At each end of its travel, a tool carriage meets a rubber buffer, and needs a striking face on either side of its motor deck. All sizes run back from the deck's front corner and down from its top. The deck is 12 thick and 128 deep, with M5 threads in its side edge at 12 and 112 back, 6 down. The buffer, 25 across, lands 23 back and 101 down with up to 1,600 N. A 6 mm back plate, flush behind the deck, screws on with M4 at 26 and 86 down. On one side a cable plate screws on from below, at 109 down, with M4 at 54 and 114 back. 80 are needed a year.

The face has to hang about 100 mm below the deck and stay stiff sideways. An 8 mm aluminium plate, 128 × 109, does this. Taken as a cantilever from the deck alone, it sees 1,600 × 89 = 142 N m on a 128 × 8 section, or 104 MPa on average. The buffer lands near the front edge, so the peak there is higher and is to be tested. The back plate takes part of the load off the screws at the deck, but two M5 would still not be enough. The cheek pries over the deck's lower edge, only 6 below them, so alone they would share 142 / 0.006 = 23.7 kN. That is 11.9 kN each, and an M5 of class 8.8 breaks at about 11.4 kN. The back plate lies 105 behind the buffer, too far to count on for the front screw. So the cheek has three 6.6 holes, at 12, 28 and 112 back, for M6 × 20 cap screws of class 12.9 on hardened washers. The front two can carry it all. The buffer lands 11 behind the first and 5 before the second, so the second takes 11/16 of the pull, or 16.3 kN, against a proof load of about 19 kN. The deck's designer is asked for three M6 threads, 12 deep, at these places in each side edge, instead of the two M5. No cheek is to be made until that is settled.

The lower edge lies at the cable plate's height, so it crosses the buffer's face 8 below the centre. Most of the rubber still lands on metal.

M4 threads, 12 deep, enter the rear and lower edges, with 2 mm of wall on each side. Both cheeks get all the holes, so one piece fits left and right. It is milled from plate in two set-ups, and the edge holes follow in a jig.

The model, in CadQuery:

```python
"""Cheek."""

import cadquery as cq

PITCH = {3: 0.5, 4: 0.7, 5: 0.8, 6: 1, 8: 1.25, 16: 2}
TAP_DRILL = {3: 2.5, 4: 3.3, 5: 4.2, 6: 5, 8: 6.8, 16: 14}
CLEARANCE = {3: 3.4, 4: 4.5, 5: 5.5, 6: 6.6, 8: 9}
DECK_T = 12
DECK_TOP = 201
CHEEK_Y, CHEEK_T, CHEEK_Z = (50, 178), 8, 92
CHEEK_SCREW_Y, BACK_SCREW_Z, TOW_SCREW_Y = (62, 78, 162), (115, 175), (104, 164)  # the first two cheek screws straddle the buffer


def blind_thread(places, d, depth):
    return places.cboreHole(TAP_DRILL[d], d, depth, depth + 3 * PITCH[d])


def make_cheek():
    """Hangs beside the deck and meets the buffer at the end of the travel.

    The deck's top front corner lies at y = 50, z = 201; y runs back and z up, and x = 0 is the middle of the thickness.
    """
    y0, y1 = CHEEK_Y
    p = (
        cq.Workplane("XY", origin=(0, y0, CHEEK_Z))
        .box(CHEEK_T, y1 - y0, DECK_TOP - CHEEK_Z, centered=(True, False, False))
        .edges("|X and (>Y or <Z)")
        .fillet(1)
        .edges("|X and <Y and >Z")
        .fillet(10)
    )
    p = (
        p.copyWorkplane(cq.Workplane("YZ", origin=(CHEEK_T / 2, 0, 0)))
        .pushPoints([(y, DECK_TOP - DECK_T / 2) for y in CHEEK_SCREW_Y])
        .hole(CLEARANCE[6])
    )
    back = p.copyWorkplane(cq.Workplane("ZX", origin=(0, y1, 0)))
    p = blind_thread(back.pushPoints([(z, 0) for z in BACK_SCREW_Z]), 4, 12)
    bottom = p.copyWorkplane(cq.Workplane(cq.Plane((0, 0, CHEEK_Z), (0, 1, 0), (0, 0, -1))))
    return blind_thread(bottom.pushPoints([(y, 0) for y in TOW_SCREW_Y]), 4, 12)


result = make_cheek()
```
